Each arm of our spraying drone folds 90° down. Design the fixed half of that joint; 900 a year.

Datum: the arm's axis at the seam, x outboard, z up.
- A carbon tube, 39.95 mm outside and 36 inside, comes from inboard and ends at x = -12. It comes drilled through along y at x = -46, for 4 mm rivets. It needs 48 mm of grip.
- The moving half butts on x = 0. Its 10 mm wide tongue, rounded to 8 mm radius, turns on a 6 mm screw at x = -8.5, z = -32.
- Fully folded, its heel arrives on a plane running from that pivot at 45° down and inboard, 12 to 21 mm out.
- A latch lever turns on a 4 mm pin at x = -6, z = 35; its cheeks are 10.4 mm apart.
- Power leads pass through the 36 mm bore, in a nylon liner 36 mm across and 11.5 mm long that is glued in from the seam. On some arms an antenna lead rises at x = -46, in a 5 mm nylon bush.

Thrust is 216 N upward at x = 457. Expect rain and pesticide.

About the pivot, thrust gives 216 × 0.4655 = 100 N m. The butt face's top edge is 55 mm above the pin, so the pin pulls with 1.8 kN.

I saw the part from an extruded 6061-T6 section: a 46 mm ring with a 22 mm rib below and a 10 mm crest above. Milling then shapes rib and crest and opens the bore, which suits 900 a year.

The rib becomes a fork with a 10.2 mm slot for the tongue. Its two sides, 5.9 mm each, bear the pin at 1,800 / (11.8 × 6) = 25 MPa. Two teeth on the fork meet the heel at 90°. The crest ends in an eye that fits between the lever's cheeks.

The 40 mm bore stops at a shoulder 12 mm from the seam, which sets the tube's depth and leaves 48 mm of grip. A sawn slit with two M3 screws clamps the tube, and rivet holes secure it. A 5 mm hole on top passes the antenna lead. Anodising protects it.

The part in FreeCAD (millimetres):

```python
"""Fold inner."""

import math
import FreeCAD as App
import Part
from FreeCAD import Vector

BORE_D = 40
TUBE_ID = 36
SLEEVE_R = 23
LUG_Z, PINCH_Z, SLIT = -35, -29.5, 1.5
RIVET_HOLE = 4.1
INNER_L = 60
FOLD_STOP = 12
RIB_HALF, CREST_HALF, LAND = 11, 5, 23.5
RIB_DEPTH = 48
PIVOT = (-8.5, -32)
TONGUE_R = 8
FORK_GAP = 10.2
FORK_END = -35
STOP_REACH, STOP_TIP_R = (11.8, 21), 3  # the folded arm's heel lands on the fork's teeth between these distances from the pivot
INNER_PINCH_X = (-55.5, -46)
INNER_RIVET_X = -46
SAW_R = 25
SAW_Z = -41
INNER_SAW_X = -42
FOLD_RANGE, BLEND, SEAM_CHAMFER = 90, 4.5, 1
LEVER_PIN = (-6, 35)
EYE_R = 4.5
PIN_RUN = 4.03
POST_X = -46
COAX_HOLE = 5
X, Y, Z = Vector(1, 0, 0), Vector(0, 1, 0), Vector(0, 0, 1)
CLEAR = {3: 3.4, 4: 4.5, 5: 5.5, 6: 6.6}


def outline(corners):
    """A face from its corners (x, y)."""
    points = [Vector(x, y, 0) for x, y in corners]
    return Part.Face(Part.makePolygon(points + points[:1]))


def belt(circles):
    """The face inside a line that runs anticlockwise round circles (x, y, radius); a negative radius is a hollow."""
    def out(way):
        return Vector(math.sin(way), -math.cos(way), 0)

    following = circles[1:] + circles[:1]
    runs = []
    for (x0, y0, r0), (x1, y1, r1) in zip(circles, following):
        way = math.atan2(y1 - y0, x1 - x0) + math.asin((r0 - r1) / math.hypot(x1 - x0, y1 - y0))
        runs.append((way, Vector(x0, y0, 0) + out(way) * r0, Vector(x1, y1, 0) + out(way) * r1))
    edges = []
    for (way, a, b), (next_way, c, _), (x, y, r) in zip(runs, runs[1:] + runs[:1], following):
        edges.append(Part.LineSegment(a, b).toShape())
        if (c - b).Length > 1e-6:
            if r > 0:
                turn = (next_way - way) % (2 * math.pi)
            else:
                turn = -((way - next_way) % (2 * math.pi))
            middle = Vector(x, y, 0) + out(way + turn / 2) * r
            edges.append(Part.Arc(b, middle, c).toShape())
    return Part.Face(Part.Wire(edges))


def across(face, half):
    """Extrudes an (x, z) outline to both sides of y = 0."""
    solid = face.translated(Vector(0, 0, -half)).extrude(Vector(0, 0, 2 * half))
    return solid.rotated(Vector(0, 0, 0), X, 90)


def rod(start, way, d, length):
    return Part.makeCylinder(d / 2, length, start, way)


def block(xs, ys, zs):
    return Part.makeBox(xs[1] - xs[0], ys[1] - ys[0], zs[1] - zs[0], Vector(xs[0], ys[0], zs[0]))


def both(half):
    return (-half, half)


def pinch_holes(xs, half, gap, z=PINCH_Z):
    """Pinch screws along y: clear on the -y side of the slit, tapped beyond it."""
    return ([rod(Vector(x, -half, z), Y, CLEAR[3], half - gap / 2) for x in xs]
            + [rod(Vector(x, half, z), -Y, 3, half - gap / 2) for x in xs])


def side_holes(x, d=RIVET_HOLE):
    return [rod(Vector(x, s * (SLEEVE_R + 1), 0), Y * -s, d, 5) for s in (-1, 1)]


def lead_in(at, way, d, size=0.5):
    return Part.makeCone(d / 2 + size, d / 2, size, at, way)


def stop_face(s):
    """The hollow and the tip at the ends of a stop face, which points from the pivot down and toward s * x; the two faces are a fold apart."""
    along = Vector(s * math.sin(math.radians(FOLD_RANGE / 2)), -math.cos(math.radians(FOLD_RANGE / 2)), 0)
    off = along.cross(Z) * s
    ends = []
    for reach, r in zip(STOP_REACH, (-BLEND, STOP_TIP_R)):
        centre = Vector(PIVOT[0], PIVOT[1], 0) + along * reach - off * r
        ends.append((centre.x, centre.y, r))
    return ends


FOLD_INNER_HOLES = (pinch_holes(INNER_PINCH_X, RIB_HALF, SLIT) + side_holes(INNER_RIVET_X) + [
    rod(Vector(POST_X, 0, LAND), -Z, COAX_HOLE, 4),
    rod(Vector(PIVOT[0], -RIB_HALF, PIVOT[1]), Y, 6.03, 2 * RIB_HALF),
    rod(Vector(LEVER_PIN[0], -CREST_HALF, LEVER_PIN[1]), Y, PIN_RUN, 2 * CREST_HALF)])

rib = across(outline([(-INNER_L, 0), (-INNER_L, LUG_Z), (-41, LUG_Z), (-39, -LAND), (0, -LAND), (0, 0)]), RIB_HALF)
for corner, radius in ((Vector(-41, 0, LUG_Z), 3), (Vector(-39, 0, -LAND), BLEND)):
    rib = rib.makeFillet(radius, [e for e in rib.Edges if (e.CenterOfMass - corner).Length < 0.01])

tongue = across(belt([(FORK_END, -SLEEVE_R, 0), (FORK_END, -LAND, 0), (FORK_END + 1, -LAND - BLEND, -BLEND), *stop_face(-1)[::-1],
                      (*PIVOT, TONGUE_R), (0, -LAND - BLEND, 0), (0, -SLEEVE_R, 0)]), RIB_HALF)
crest = block((-INNER_L, 0), both(CREST_HALF), (0, LAND))
eye = across(belt([(-21, 0, 0), (0, 0, 0), (0, LAND + 3, 0), (*LEVER_PIN, EYE_R), (-20, LAND + BLEND, -BLEND), (-21, LAND, 0)]), CREST_HALF)

half = rod(Vector(0, 0, 0), -X, 2 * SLEEVE_R, INNER_L)
for piece in (rib, tongue, crest, eye):
    half = half.fuse(piece).removeSplitter()

fork = block((FORK_END, FORK_GAP), both(FORK_GAP / 2), (-RIB_DEPTH, -LAND))
fork = fork.makeFillet(BLEND, [e for e in fork.Edges if e.BoundBox.ZLength > 1])

# The bore with its shoulder for the tube, the lead-in for the liner, and the sawn slit of the clamp.
mouth = Vector(-INNER_L, 0, 0)
finish_fold = [
    rod(mouth, X, TUBE_ID, INNER_L),
    rod(mouth, X, BORE_D, INNER_L - FOLD_STOP),
    lead_in(mouth, X, BORE_D),
    lead_in(Vector(0, 0, 0), -X, TUBE_ID, SEAM_CHAMFER),
    across(belt([(INNER_SAW_X, SAW_Z, SAW_R), (-INNER_L - SAW_R, SAW_Z, SAW_R)]), SLIT / 2),
]

for cutter in [fork] + finish_fold + FOLD_INNER_HOLES:
    half = half.cut(cutter)

result = half.removeSplitter()
Part.show(result)
```
